A three-wheeled glass lifter needs a front axle beam that runs straight across its chassis and holds a stub axle at each end. Measured from the centre line, it passes through and is fixed to 12 mm plates whose inner faces lie 55 and 208 mm out on each side, with 71.5 mm holes; the stubs' 49.95 mm shanks reach from 230 to 310 mm out, where they step down to 39 mm. Each wheel, centred 372 mm out, puts up to 8 kN on its stub, doubled over a kerb, in outdoor use, and 150 axles are needed a year.

The plates' holes suggest a 70 mm tube, which slides through as rolled and is welded to all four plates. I take seamless S355 with a 12.5 mm wall. Its 45 mm bore leaves 2.5 mm a side to turn out to 50 mm, so the stub gets a true seat without boring a solid bar.

Each seat is 70 mm deep and ends where the shank does. The tube is 600 mm long, so 10 mm of shank stays bare at each end for the weld. A 0.8 mm chamfer starts the stub.

The weakest section is the bottom of the seat, 142 mm inboard of the wheel. There 16 kN × 142 mm over a modulus of 24,900 mm³ gives 91 MPa, about a quarter of yield. Only the ends need the lathe; the outside stays as rolled.

CAD program (build123d, mm):

```python
"""Axle tube, along Z from one end at z = 0; the chassis's centre line lies at z = 300."""

from build123d import *

LEAD_IN = 0.8
AXLE_D = 70
AXLE_WALL = 12.5
AXLE_Y = 300
AXLE_SEAT = 50
STUB_IN = 230


def step(d, z0, z1, mode=Mode.ADD):
    """One diameter of a turned piece, about Z."""
    with Locations((0, 0, (z0 + z1) / 2)):
        Cylinder(d / 2, abs(z1 - z0), mode=mode)


def bore(d, z0, z1):
    step(d, z0, z1, Mode.SUBTRACT)


def rims(builder, *circles):
    """The circular edges (diameter, z) about Z."""
    return [e for e in builder.edges().filter_by(GeomType.CIRCLE)
            if any(abs(2 * e.radius - d) < 1e-3 and (e.arc_center - Vector(0, 0, z)).length < 1e-3 for d, z in circles)]


seat = AXLE_Y - STUB_IN
with BuildPart() as tube:
    step(AXLE_D, 0, 2 * AXLE_Y)
    Hole(AXLE_D / 2 - AXLE_WALL)
    bore(AXLE_SEAT, 0, seat)
    bore(AXLE_SEAT, 2 * AXLE_Y - seat, 2 * AXLE_Y)
    chamfer(rims(tube, (AXLE_SEAT, 0), (AXLE_SEAT, 2 * AXLE_Y)), LEAD_IN)

result = tube.part
```
